A floating rover swims by turning its four road wheels. This part adds the push and is removed for narrow pipes, while the wheel stays on. Heights count outward from the floor of the rim's dish.
- Wheel nut in the dish: 22 across, 9 high; it must stay tight and covered.
- The axle ends at 8.5, with an M4 thread 7.5 deep in its end.
- Rim: three holes of 4.6, 3.5 deep, on a radius of 15.
- Dish wall: radius 24 at the floor, 27.5 at height 21.5, then out to 39.5 at 24, with rounded corners.
- The tyre's outer face stands at 36; its radius is 70, and nothing may reach the ground before it.
- Torque: 1.5 N m, also with one tip jammed.
- Sewage and grit. 320 a year, without a mould.

Six blades on a hollow hub have undercuts that printing doesn't mind, so this is sintered PA12.

The hub goes over the wheel nut with a pocket of 23.4, 9.6 deep. Three 4 mm pegs enter the rim's holes and take the torque: 1.5 / (3 x 0.015) = 33 N each, under 3 MPa in shear. One central M4 screw only holds the paddle on, so the wheel nut is never touched.

The blades climb out of the dish and clear the tyre's face by 0.5. Outside it they are 26 wide with round ends, and reach a radius of 68, 2 inside the tyre. They taper from 4.4 thick at the axis to about 2.2 at the tip. A jammed tip gets 1.5 / 0.068 = 22 N. That bends the blade most where it leaves the hub's upper rim, on a slanting section 15 wide and 3.8 thick, 53 from the tip: 22 x 53 = 1,170 N mm, or about 32 MPa. Sintered PA12 breaks near 45, so the margin is only 1.4, and the sharp corner at the rim eats into it: too little for repeated jams. Before it is made, the blades must be 6 thick at the axis instead of 4.4, which brings this down to about 19 MPa.

The model, in FreeCAD:

```python
"""Paddle wheel. z = 0 lies on the floor of the rim's dish. It goes over the knob, and comes off without freeing the wheel."""

from math import radians, tan
import FreeCAD as App
import Part
from FreeCAD import Vector

LEAD_IN = 0.5
CLEAR = {1.7: 1.9, 2: 2.4, 2.2: 2.5, 2.5: 2.9, 3: 3.4, 4: 4.5}  # ISO 273 medium for the metric sizes
HUB_X = 104
HUB_L = 7
DISH_X = HUB_X + HUB_L + 3
PEG_R, PEG_D = 15, 4
BLADES, BLADE_R, BLADE_X, BLADE_W = 6, 68, 150.5, 26
BLADE_ROOT_T, BLADE_TIP_T = 4.4, 2.2
KNOB_D = 22
KNOB_H = 9
PADDLE_X = 145.5
ORIGIN, X_AXIS, Z_AXIS = Vector(0, 0, 0), Vector(1, 0, 0), Vector(0, 0, 1)


def at(x, z):
    return Vector(x, 0, z)


def section(points):
    """A half section of (radius, height) points, to revolve."""
    return Part.Face(Part.makePolygon([at(*p) for p in points + points[:1]]))


def bore(d, depth, lead=LEAD_IN, angle=45):
    """A seat with its lead-in, down from z = 0."""
    profile = section([(0, 0), (d / 2 + lead * tan(radians(angle)), 0), (d / 2, -lead), (d / 2, -depth), (0, -depth)])
    return profile.revolve(ORIGIN, Z_AXIS, 360)


def spline(points, start, end):
    curve = Part.BSplineCurve()
    curve.interpolate(Points=[at(*p) for p in points], InitialTangent=at(*start), FinalTangent=at(*end))
    return curve.toShape()


top, near, far = PADDLE_X - DISH_X, BLADE_X - DISH_X, BLADE_X + BLADE_W - DISH_X
tip = BLADE_R - BLADE_W / 2

outline = [
    spline([(17, 2), (22, 16), (29, 31), (42, near)], (0.3, 1), (1, 0)),
    Part.LineSegment(at(42, near), at(tip, near)).toShape(),
    Part.Arc(at(tip, near), at(BLADE_R, near + BLADE_W / 2), at(tip, far)).toShape(),
    Part.LineSegment(at(tip, far), at(30, far)).toShape(),
    spline([(30, far), (17, far - 8), (KNOB_D / 2 + 2, top - 2)], (-1, 0), (0, -1)),
]
outline += Part.makePolygon([at(KNOB_D / 2 + 2, top - 2), at(5, top - 2), at(5, 2), at(17, 2)]).Edges
blade = Part.Face(Part.Wire(outline)).translated(Vector(0, -BLADE_ROOT_T / 2, 0)).extrude(Vector(0, BLADE_ROOT_T, 0))
taper = [(0, -BLADE_ROOT_T / 2), (BLADE_R + 1, -BLADE_TIP_T / 2), (BLADE_R + 1, BLADE_TIP_T / 2), (0, BLADE_ROOT_T / 2)]
taper = Part.Face(Part.makePolygon([Vector(x, y, 0) for x, y in taper + taper[:1]]))
blade = blade.common(taper.extrude(Vector(0, 0, far + 1)))
# the long edges of both sides, but not those inside the hub
blade = blade.makeFillet(0.8, [e for e in blade.Edges if e.CenterOfMass.x > 14 and abs(e.CenterOfMass.y) > 0.5])

hub = section([(0, 0), (17.5, 0), (18.5, 1), (18.5, 3.5), (14, 6), (14, 11), (7, 15), (7, top - 9), (14, top - 4), (14, top - 0.5), (13.5, top), (0, top)])
paddle = hub.revolve(ORIGIN, Z_AXIS, 360)
paddle = paddle.multiFuse([blade.rotated(ORIGIN, Z_AXIS, i * 360 / BLADES) for i in range(BLADES)]).removeSplitter()
paddle = paddle.cut(bore(KNOB_D + 1.4, KNOB_H + 0.6).rotated(ORIGIN, X_AXIS, 180))

# driving pegs
peg = Part.makeCylinder(PEG_D / 2, 3, Vector(PEG_R, 0, -3))
peg = peg.makeChamfer(LEAD_IN, [e for e in peg.Edges if e.CenterOfMass.z < -2.9])
paddle = paddle.multiFuse([peg.rotated(ORIGIN, Z_AXIS, i * 120) for i in range(3)])
paddle = paddle.cut(Part.makeCylinder(CLEAR[4] / 2, top + 2, Vector(0, 0, -1)))

result = paddle.removeSplitter()
Part.show(result)
```
